The open chassis of a tracked pool-cleaning robot holds everything else together, under chlorinated water. Measure x from the middle plane, y rearward from the front axle, z up from the ground. Side frames stand at x = ±153 and take screws at (y, z) = (70, 30), (70, 104), (262, 28) and (262, 58). Brushes 80 mm across turn at (-20, 37) and (350, 37). A motor can, 139 mm across, stands at y = 58 on three feet at (x, y) = (±42, 52) and (0, 106); its 43 mm drive leaves to the right at (36.4, 90.5). The can's lower front is cut away, 45.5 mm from the front brush's axle, and a lamp on it shines forward at (x, z) = (0, 104). A 210 × 156 mm filter basket stands at y = 222, its underside at z = 26, and draws water through a 150 × 30 mm floor opening at y = 182. A skirt round that opening is screwed on from below at (x, y) = (±92, 162) and (±92, 202). It holds a rubber flap, 176 × 50 mm and centred at y = 232, that shuts the drain while the pump draws. The shell is screwed on at (x, z) = (±50, 105) and (±100, 105) in front, and at (y, z) = (62, 156), (165, 152) and (250, 184) on each side. Two stays run back from its nose, at x = ±142.4, through this part's flange to the screws at (62, 156). Lifting puts 200 N through the shell's screws. Trapped water must drain. 30,000 a year.

Everything hangs on this piece, so it is one deep PP moulding that needs no joints and shrugs off pool chemicals. Walls and floor are 2.5 mm. Small upright ribs on the outside stiffen the walls without thick sections.

The floor lies 16 mm above the ground. Front and rear step up round the brushes, 41 mm from their axles and so 1 mm clear of the fins. The rim climbs from 116 to 198 mm and spreads into a flange that stops 0.35 mm short of the shell, which narrows the leak without a gasket. At the middle of the rear the shell runs out into a faint keel, and the gap grows to 1.7 mm.

The basket rests on a closed ring round the intake and on four short ribs, 7.5 mm above the floor. Water runs between the ribs to eight drain slots of 16 × 24 mm. The motor can's drive must enter sideways, so two of its feet slide into forks that are open to the left. Bosses reach out to the frames at x = ±153. Slides form these bosses and the holes in the walls.

The model, in build123d:

```python
"""Tub."""

from functools import cache
from math import asin, atan2, cos, degrees, radians, sin, tan
from build123d import *

WALL = 2.5
DRAFT = 1.0
RIB_DRAFT = 0.6
PILOT_D, CLEAR_D, BOSS_D = 3.4, 4.6, 8.6  # 4.2 thread-forming screws
FRONT_R, REAR_R, WHEELBASE = 69.5, 37, 350
MODULE = 2
RING_TEETH, PINION_TEETH, BRUSH_TEETH = 54, 12, 16
PINION_ANGLE = 30
BRUSH_ANGLE = 180 + degrees(asin((FRONT_R - REAR_R) / (MODULE * (RING_TEETH - BRUSH_TEETH) / 2)))  # both brushes lie at one height
PINION_AT = (MODULE * (RING_TEETH - PINION_TEETH) / 2 * cos(radians(PINION_ANGLE)), FRONT_R + MODULE * (RING_TEETH - PINION_TEETH) / 2 * sin(radians(PINION_ANGLE)))
BRUSH_AT = (MODULE * (RING_TEETH - BRUSH_TEETH) / 2 * cos(radians(BRUSH_ANGLE)), FRONT_R + MODULE * (RING_TEETH - BRUSH_TEETH) / 2 * sin(radians(BRUSH_ANGLE)))
REAR_AT = (WHEELBASE, REAR_R)
FRAME_X = 153
FRAME_SCREWS = [(70, 30), (70, 104), (262, 28), (262, 58)]
TUB_Z, TUB_HALF, TUB_DRAFT, TUB_RIB_PITCH = 16, 136, 1.2, 7
TUB_PLAN = [(0, -38, 700), (TUB_HALF, -22, 22), (TUB_HALF, 324, 48), (-TUB_HALF, 324, 48), (-TUB_HALF, -22, 22)]
TUB_RIM = [(-60, 116), (-22, 116), (22, 170), (156, 170), (178, 198), (360, 198)]
TUB_FLANGE_T, TUB_FLANGE_GAP = 2.6, 0.35
BRUSH_ROOM_R = 41
INTAKE_Y, INTAKE_L, INTAKE_W, INTAKE_TOP = 182, 150, 30, 40
SKIRT_SCREWS = [(x, y) for x in (-92, 92) for y in (162, 202)]
DRAIN_Y = 238
DRAIN_L = 24
BASKET_RESTS, BASKET_REST_Y = (-96, -32, 32, 96), (262, 298)
NOSE_SCREWS, NOSE_SEAT_Y = [(x, 105) for x in (-100, -50, 50, 100)], {50: -32, 100: -26.5}
NOSE_SEAT_T = 4.6
STAY_T = 1.8
PANEL_SCREWS, PANEL_SEAT_X = [(62, 156), (165, 152), (250, 184)], 141.5
UNIT_FEET, FOOT_STOP_H = [(-42, 52), (42, 52), (0, 106)], 3
GEARMOTOR_D = 37
LAMP_Z = 104
BASKET_Y = 222
BASKET_L = 210
BASKET_Z = 28.5
WRAP_Z, WRAP_STEP = 80, 35
WRAP_ROWS = [
    [(34, -49), (93, -41), (137, -33), (154, -9), (170, 40), (182, 100), (183, 171), (176, 242), (165, 313), (117, 349), (41, 360)],
    [(38, -43), (97, -38), (140, -30), (155, -7), (171, 39), (181, 100), (181, 171), (174, 243), (168, 315), (121, 352), (43, 362)],
    [(41, -37), (102, -32), (141, -26), (156, -5), (170, 39), (179, 99), (177, 172), (170, 244), (169, 317), (123, 353), (44, 362)],
    [(43, -30), (104, -24), (141, -22), (155, -1), (165, 42), (171, 99), (168, 172), (163, 244), (161, 313), (120, 348), (44, 357)],
    [(44, -21), (101, -15), (135, -14), (147, 7), (155, 47), (161, 102), (156, 171), (149, 242), (146, 305), (111, 335), (43, 344)],
    [(43, -6), (89, -2), (118, 3), (128, 23), (140, 57), (146, 105), (138, 171), (127, 236), (120, 289), (93, 311), (39, 319)],
    [(37, 22), (68, 24), (87, 31), (101, 47), (114, 73), (118, 112), (109, 169), (96, 223), (86, 260), (67, 276), (32, 283)],
]


def slope(angle):
    return tan(radians(angle))


def both_sides(points):
    """A run of (x, ...) points on the left, led in by its mirror image."""
    return [(-p[0], *p[1:]) for p in reversed(points) if p[0]] + list(points)


def slab(x0, x1, y0, y1, z0, z1):
    return Solid.make_box(abs(x1 - x0), abs(y1 - y0), abs(z1 - z0), Plane((min(x0, x1), min(y0, y1), min(z0, z1))))


def peg(start, end, d, draft=RIB_DRAFT):
    """A round boss or core pin, d across at its start and narrowing by its draft."""
    way = Vector(end) - Vector(start)
    plane = Plane(origin=start, z_dir=way)
    if not draft:
        return Solid.make_cylinder(d / 2, way.length, plane)
    return Solid.make_cone(d / 2, d / 2 - way.length * slope(draft), way.length, plane)


def post(at, z0, z1, d, draft=RIB_DRAFT):
    return peg((*at, z0), (*at, z1), d, draft)


def rectangle(length, width, r=0, at=(0, 0)):
    return [(at[0] + sx * length / 2, at[1] + sy * width / 2, r) for sx, sy in ((1, -1), (1, 1), (-1, 1), (-1, -1))]


def corners(points, grow=0):
    """Start, middle and end of each rounded corner of a polygon of (x, y, radius), grown outward."""
    spots = [Vector(p[0], p[1]) for p in points]
    hand = 1 if sum(a.cross(b).Z for a, b in zip(spots, spots[1:] + spots[:1])) > 0 else -1
    out = []
    for k, p in enumerate(points):
        a, b = (spots[k] - spots[k - 1]).normalized(), (spots[(k + 1) % len(spots)] - spots[k]).normalized()
        turn = atan2(a.cross(b).Z, a.dot(b))
        tip = spots[k] + Vector(a.Y + b.Y, -a.X - b.X) * (hand * grow / (1 + a.dot(b)))
        r = max(p[2] + grow * hand * (1 if turn > 0 else -1), 0.3) if len(p) > 2 and p[2] else 0
        leg = r * tan(abs(turn) / 2)
        out.append((tip - a * leg, tip + (b - a).normalized() * (r / cos(turn / 2) - r), tip + b * leg))
    return out


def outline(points, grow=0):
    bends, edges = corners(points, grow), []
    for bend, following in zip(bends, bends[1:] + bends[:1]):
        if (bend[0] - bend[2]).length > 1e-6:
            edges.append(Edge.make_three_point_arc(*bend))
        edges.append(Edge.make_line(bend[2], following[0]))
    return Wire(edges)


def prism(points, z0, z1, draft=DRAFT, grow=0, plane=Plane.XY):
    """A rounded polygon drawn at z0 and extruded to z1, narrowing by its draft."""
    first = plane.offset(z0).location * outline(points, grow)
    if not draft:
        return Solid.extrude(Face(first), plane.z_dir * (z1 - z0))
    return Solid.make_loft([first, plane.offset(z1).location * outline(points, grow - abs(z1 - z0) * slope(draft))], ruled=True)


def rib(a, b, z0, z1, thick=1.8, plane=Plane.XY):
    """A drafted rib from a to b, with its root at z0."""
    side = Vector(a[1] - b[1], b[0] - a[0]).normalized() * thick / 2
    return prism([(p[0] + s * side.X, p[1] + s * side.Y) for p, s in ((a, 1), (a, -1), (b, -1), (b, 1))], z0, z1, RIB_DRAFT, plane=plane)


def blend(controls, t, closed=False):
    """A point of the smooth curve that a row of control points spans; t counts them from 0."""
    count = len(controls)
    k = int(t // 1) if closed else min(max(int(t), 0), count - 2)
    if closed:
        near = [controls[(k + i) % count] for i in (-1, 0, 1, 2)]
    else:
        past = lambda end, before: [2 * a - b for a, b in zip(end, before)]
        near = [past(*controls[:2]), *controls, past(controls[-1], controls[-2])][k:k + 4]
    f = t - k
    weights = ((1 - f) ** 3, 3 * f ** 3 - 6 * f * f + 4, -3 * f ** 3 + 3 * f * f + 3 * f + 1, f ** 3)
    return tuple(sum(w * p[i] for w, p in zip(weights, near)) / 6 for i in range(len(near[0])))


@cache
def wrap_level(z):
    return both_sides([blend(column, (z - WRAP_Z) / WRAP_STEP) for column in zip(*WRAP_ROWS)])


def skin_point(level, station, z, inset):
    """A point of a level section, inset square to the skin. Station 0 is the middle of the front."""
    at = lambda s, h: Vector(*blend(level(h), s + len(level(h)) / 2 - 0.5, level is wrap_level), h)
    spot = at(station, z)
    normal = (at(station + 0.01, z) - spot).cross(at(station, z + 0.1) - spot).normalized()
    return spot - Vector(normal.X, normal.Y, 0) * (inset / (normal.X ** 2 + normal.Y ** 2))


def steps(first, last, count):
    return [first + (last - first) * k / count for k in range(count + 1)]


def tub_grow(z):
    return (z - TUB_Z) * slope(TUB_DRAFT)


def tub_inner_x(z):
    return TUB_HALF + tub_grow(z) - WALL


def brush_rooms(wall):
    """The hollows that the tub leaves for both brushes, seen from the side."""
    r = BRUSH_ROOM_R + wall
    (front_y, front_z), (rear_y, rear_z) = BRUSH_AT, REAR_AT
    front = [(-70, 0), (front_y + r + 2, 0), (front_y + r, front_z + r, r - 1), (-70, front_z + r)]
    rear = [(400, 0), (400, rear_z + r), (rear_y - r, rear_z + r, r - 1), (rear_y - r - 2, 0)]
    return [prism(room, -160, 160, 0, plane=Plane.YZ) for room in (front, rear)]


def tub_ribs():
    """Upright ribs round the outside, leaning with the wall."""
    wire, ribs = outline(TUB_PLAN), []
    start = min(steps(0, 1, 400), key=lambda t: (wire.position_at(t) - Vector(0, -34, 0)).length)
    count = 2 * round(wire.length / TUB_RIB_PITCH / 2)
    for k in range(count):
        share = (start + (k + 0.5) / count) % 1
        spot, along = wire.position_at(share), wire.tangent_at(share)
        out = along.cross(Vector(0, 0, 1))
        if -12 < spot.Y < 135 or any(abs(spot.Y - y) < 8 and abs(spot.X) > 130
                                     for y, _ in PANEL_SCREWS + FRAME_SCREWS) or spot.Y < 0 and any(abs(spot.X - x) < 7 for x in (0, *(x for x, _ in NOSE_SCREWS))):
            continue
        section = Face(Wire.make_polygon([spot + along * a + out * b + Vector(0, 0, TUB_Z) for a, b in ((-2.1, -0.6), (-0.5, 2), (0.5, 2), (2.1, -0.6))]))
        ribs.append(Solid.extrude(section, (out * slope(TUB_DRAFT) + Vector(0, 0, 1)) * 190))
    return ribs


def rim_z(y):
    (y0, z0), (y1, z1) = next(pair for pair in zip(TUB_RIM, TUB_RIM[1:]) if y <= pair[1][0])
    return z0 + (z1 - z0) * (y - y0) / (y1 - y0)


def under_flange():
    """What lies under the tub's flange, which thins toward both sides."""
    side_view, x = [*TUB_RIM, (360, 0), (-60, 0)], TUB_HALF + 1
    return [prism(side_view, -x, x, 0, -TUB_FLANGE_T, Plane.YZ)] + [prism(side_view, s * x, s * 200, -DRAFT, -TUB_FLANGE_T, Plane.YZ) for s in (-1, 1)]


def tub_flange():
    """The rim reaches out to the shell, and leaves a narrow gap."""
    def spot(station):
        z = 150
        for _ in range(12):
            point = skin_point(wrap_level, station, z, WALL + TUB_FLANGE_GAP)
            z = rim_z(point.Y + 1.5)
        return (point.X, point.Y, 100)

    edge = Edge.make_spline(both_sides([spot(s) for s in steps(0.0625, 10.9375, 87)]), periodic=True)
    return Solid.extrude(Face(Wire([edge])), (0, 0, 100)) - under_flange()


def stay_slots():
    """Where the nose's stays pass through the flange."""
    return [prism(rectangle(3.6, 22, 0, (s * (PANEL_SEAT_X + STAY_T / 2), 12)), 130, 180, -RIB_DRAFT) - under_flange() for s in (-1, 1)]


def nose_seat(x, z):
    """A pad inside the tub's front wall, under the screw for the nose's boss."""
    y, half = NOSE_SEAT_Y[abs(x)], 6.5
    sections = []
    for h in (BRUSH_AT[1] + BRUSH_ROOM_R + 1, z + half):
        lean = (z - h) * slope(RIB_DRAFT)
        sections.append(Pos(x, y, h) * outline([(-half - lean, 0), (half + lean, 0), (half + lean, NOSE_SEAT_T + lean), (-half - lean, NOSE_SEAT_T + lean)]))
    return Solid.make_loft(sections, ruled=True)


def tub_side_pins(s):
    """The holes through a side wall: for the side panel's screws, and on the right for the drive."""
    holes = [peg((s * 145, y, z), (s * 130, y, z), CLEAR_D + 0.2) for y, z in PANEL_SCREWS]
    return holes + [peg((-150, *PINION_AT), (-130, *PINION_AT), GEARMOTOR_D + 7)] * (s < 0)


def tub_front_pins():
    """The holes through the front wall: for the nose's screws, each with a seat for its boss, and for the lamp's light."""
    seats = [peg((x, NOSE_SEAT_Y[abs(x)], z), (x, -45, z), BOSS_D + 1, -RIB_DRAFT) + peg((x, -45, z), (x, -20, z), CLEAR_D + 1.2) for x, z in NOSE_SCREWS]
    return seats + [peg((0, -45, LAMP_Z), (0, -28, LAMP_Z), 6)]


def foot_stop(at, z):
    """A fork on the tub's floor, open to the left, into which a foot of the motor unit slides."""
    r = BOSS_D / 2 + 0.3
    fork = lambda end: [(at[0] + a, at[1] + b, c) for a, b, c in ((end, r + end / 4, 0), (0.5, r, 0), (-r, r, r - 0.1), (-r, -r, r - 0.1), (0.5, -r, 0), (end, -r - end / 4, 0))]
    return prism(fork(5), z - 1, z + FOOT_STOP_H, DRAFT, 1.8) - prism(fork(10), z - 1, z + FOOT_STOP_H + 1, -DRAFT)


floor_z = TUB_Z + WALL
slot = rectangle(INTAKE_L, INTAKE_W, 3, (0, INTAKE_Y))
with BuildPart() as tub:
    add(prism(TUB_PLAN, TUB_Z, 200, -TUB_DRAFT))
    add(tub_ribs())
    add(tub_flange())
    add([*brush_rooms(0), *stay_slots(), prism([*TUB_RIM, (360, 220), (-60, 220)], -190, 190, 0, plane=Plane.YZ)], mode=Mode.SUBTRACT)
    add(prism(TUB_PLAN, floor_z, 205, -TUB_DRAFT, tub_grow(floor_z) - WALL) - brush_rooms(WALL), mode=Mode.SUBTRACT)
    # intake, bosses, seats and floor ribs
    add([prism(slot, floor_z - 1, INTAKE_TOP, DRAFT, 2.4)] + [post(at, floor_z - 1, BASKET_Z - WALL, BOSS_D) for at in SKIRT_SCREWS]
        + [foot_stop(at, floor_z) for at in UNIT_FEET if at[0] <= 0]
        + [rib((s * (BASKET_L / 2 + 0.8), y), (s * (TUB_HALF - 1), y), floor_z - 1, 62, 2.2) for s in (-1, 1) for y in (BASKET_Y - 48, BASKET_Y + 22)]
        + [peg((s * (tub_inner_x(z) + 1), y, z), (s * FRAME_X, y, z), BOSS_D + 0.4) for s in (-1, 1) for y, z in FRAME_SCREWS]
        + [slab(s * tub_inner_x(z - 5), s * PANEL_SEAT_X, y - 5, y + 5, z - 5, z + 5) for s in (-1, 1) for y, z in PANEL_SCREWS]
        + [nose_seat(x, z) for x, z in NOSE_SCREWS])
    # the basket stands on a closed seat round the intake, and on short ribs between which the water runs to the drain
    add([prism(slot, floor_z - 1, BASKET_Z - WALL, DRAFT, 7.4) - prism(slot, floor_z - 2, BASKET_Z, -DRAFT, 5)]
        + [rib(*((x, y) for y in BASKET_REST_Y), floor_z - 1, BASKET_Z - WALL, 2) for x in BASKET_RESTS])
    add([prism(slot, TUB_Z - 1, INTAKE_TOP + 1, DRAFT, 0.2), *tub_side_pins(-1), *tub_side_pins(1), *tub_front_pins()]
        + [prism(rectangle(16, DRAIN_L, 2, (21 * (k - 3.5), DRAIN_Y)), TUB_Z - 1, floor_z + 1, 0) for k in range(8)]
        + [post(at, TUB_Z - 1, floor_z + 10, PILOT_D) for at in SKIRT_SCREWS] + [post(at, TUB_Z - 1, floor_z + 1, CLEAR_D, 0) for at in UNIT_FEET]
        + [peg((s * (FRAME_X + 1), y, z), (s * (tub_inner_x(z) + 2), y, z), PILOT_D) for s in (-1, 1) for y, z in FRAME_SCREWS], mode=Mode.SUBTRACT)

result = tub.part
```
